- Job: prop up the crossbar of a tubular guard on top of a subsea vehicle, near each of its ends.
- Crossbar: aluminium tube, 40 mm outside diameter, horizontal. Its axis is 340 mm above the foot plate.
- Foot plate: aluminium, 10 mm thick, directly below the crossbar. A 12 mm wide slot starts under the prop's centre and runs 41 mm out along the plate, open to the sea.
- Loads: knocks, and ropes that drag across the guard. No figure is set.
- Depth: 3,000 m, so 30 MPa outside.
- 2 needed each year.

A prop this short needs little section, so it takes a tube of the crossbar's own diameter, 40 × 4 mm, in 6061-T6. Equal diameters also make a simple joint.

The tube is sawn to 330 mm, and its top is notched with a 40.1 mm cutter on the crossbar's axis. The saddle fits round the underside of the crossbar with a gap small enough to weld. The square-cut lower end stands on the foot plate and is welded round, except over the slot.

Welding closes both ends. If the tube stayed sealed, 30 MPa outside would put about 168 MPa round its wall, too much for 6061 softened by the welds. The foot plate's slot begins inside the tube and comes out 21 mm beyond it, so the sea gets in and drains again. The tube therefore needs no hole of its own.

CAD program (build123d, mm):

```python
"""Stanchion. Its top is notched to the guard."""

from collections import namedtuple
from build123d import *

Y = Vector(0, 1, 0)
HANGING = (Align.CENTER, Align.CENTER, Align.MAX)


def on(origin, z, x=None):
    """A place whose z axis, and x axis if given, point these ways."""
    return Location(Plane(origin=origin, z_dir=z, x_dir=x))


Section = namedtuple("Section", "w h wall r")
SQUARE = Section(100, 100, 14, 15)
POST_TOP = 1890
PACK_Z = POST_TOP + SQUARE.h
PACK_H = 660
PACK_TOP = PACK_Z + PACK_H
GUARD_TUBE = (40, 4, 100)
FRONT_GUARD_Z, FOOT_T = 3000, 10


def drill(mouths, diameter, depth):
    with Locations(*mouths):
        Cylinder(diameter / 2, depth, align=HANGING, mode=Mode.SUBTRACT)


def round_tube(diameter, wall, length):
    with BuildPart() as part:
        with BuildSketch():
            Circle(diameter / 2)
            Circle(diameter / 2 - wall, mode=Mode.SUBTRACT)
        extrude(amount=length)
    return part.part


STANCHION_H, STANCHION_NOTCH = FRONT_GUARD_Z - PACK_TOP - FOOT_T, GUARD_TUBE[0] + 0.1

with BuildPart() as part:
    add(round_tube(*GUARD_TUBE[:2], STANCHION_H - GUARD_TUBE[0] / 4))
    drill([on((0, GUARD_TUBE[0] / 2, STANCHION_H), Y)], STANCHION_NOTCH, GUARD_TUBE[0])

result = part.part
```
